A ball screw's fixed bearing sits in a support with 4 mm of its width standing out. Design the cap that clamps its outer ring, against 1340 N along the axis at a stall. Datum: the screw's axis and the support's face, in mm.

The bearing is 22 outside; inward of about 19 it must not be touched. The support's face is 38 wide, reaches 13.8 above the axis and has four M2.5 threads, 28 apart across and 11.6 in height.

The ball nut runs up to this cap and stops on it. Six screw heads, 7 across and 4 high, lead the way on a 32 circle, at 0, 45, 135, 180, 225 and 315 degrees. The nut's flange follows behind them, with a 17 mm wiper standing 1 proud. Every millimetre taken here is lost from the travel. Dry air, light dust. 1,500 needed yearly.

To save travel, the cap must fit inside the nut's ring of screw heads, which leaves 32 - 7 = 25 across. The cup is 24.4 outside and 22.05 inside. With a wall under 1.2 and a flange of 1.5, I choose 7075-T6 for its strength, milled in two set-ups and black anodised.

The cup is 3.85 deep over 4 mm of bearing. That leaves 0.15 under the flange, so the screws press on the ring and never only on the support. The ring may be 0.12 narrow, which leaves 0.03, so neither depth may run over: mill the cup 3.80 to 3.85 deep, and the bearing's seat in the support 6.95 to 7. A 1.4 lip with a 19 bore bears on the outer ring alone and lets the nut's wiper enter.

The flange, 35 x 26, is also the stop. When the screw heads meet it, the nut's own flange is still 0.25 from the cup's rim.

At 0.25 N m, each M2.5 screw pulls about 0.25 / (0.2 × 0.0025) = 500 N. Four give 2 kN, more than the stall.

CAD program (CadQuery, mm):

```python
"""Retainer. A flanged cup over the fixed bearing. Its lip bears on the outer ring alone; 0.25 N m on its screws outweighs a stall.

Origin on the screw's axis, in the flange's underside, 0.15 out from the support's face; z points toward the nut.
"""

import cadquery as cq

CLEARANCE = {2.5: 2.9, 3: 3.4, 4: 4.5, 5: 5.5}
PLATE_T = 9
SUPPORT_X = 33
SHOULDER_BORE, SHOULDER_T = 19, 2  # shoulder in the support, behind the bearing's outer ring; the cup's lip has the same bore
FIXED_X, FIXED_W = SUPPORT_X + SHOULDER_T, 11
RETAINER_GAP = 0.15  # more than the ring's width tolerance of 0.12, so that the retainer clamps it if cup and seat are no deeper than drawn
RETAINER_X = SUPPORT_X + PLATE_T + RETAINER_GAP
RETAINER_W, RETAINER_H, RETAINER_T, RETAINER_R = 35, 26, 1.5, 5
CUP_D, CUP_BORE, CUP_LIP, CUP_EDGE, CUP_MOUTH = 24.4, 22.05, 1.4, 0.8, 0.3  # passes inside the heads of the nut's screws
CUP_DEPTH = FIXED_X + FIXED_W - RETAINER_X
RETAINER_M = 2.5
RETAINER_HOLES = (28, 11.6)  # the heads pass between the nut's screws

cup = (
    cq.Workplane("XY")
    .circle(CUP_D / 2)
    .extrude(CUP_DEPTH + CUP_LIP)
    .faces(">Z")
    .edges()
    .chamfer(CUP_EDGE)
)

retainer = (
    cq.Workplane("XY")
    .rect(RETAINER_W, RETAINER_H)
    .extrude(RETAINER_T)
    .edges("|Z")
    .fillet(RETAINER_R)
    .faces(">Z")
    .workplane(origin=(0, 0, 0))
    .rarray(*RETAINER_HOLES, 2, 2)
    .hole(CLEARANCE[RETAINER_M])
    .union(cup)
    .faces("<Z")
    .workplane(origin=(0, 0, 0))
    .cboreHole(SHOULDER_BORE, CUP_BORE, CUP_DEPTH)
    .faces("<Z")
    .edges(cq.selectors.RadiusNthSelector(-1))
    .chamfer(CUP_MOUTH)
)

result = retainer
```
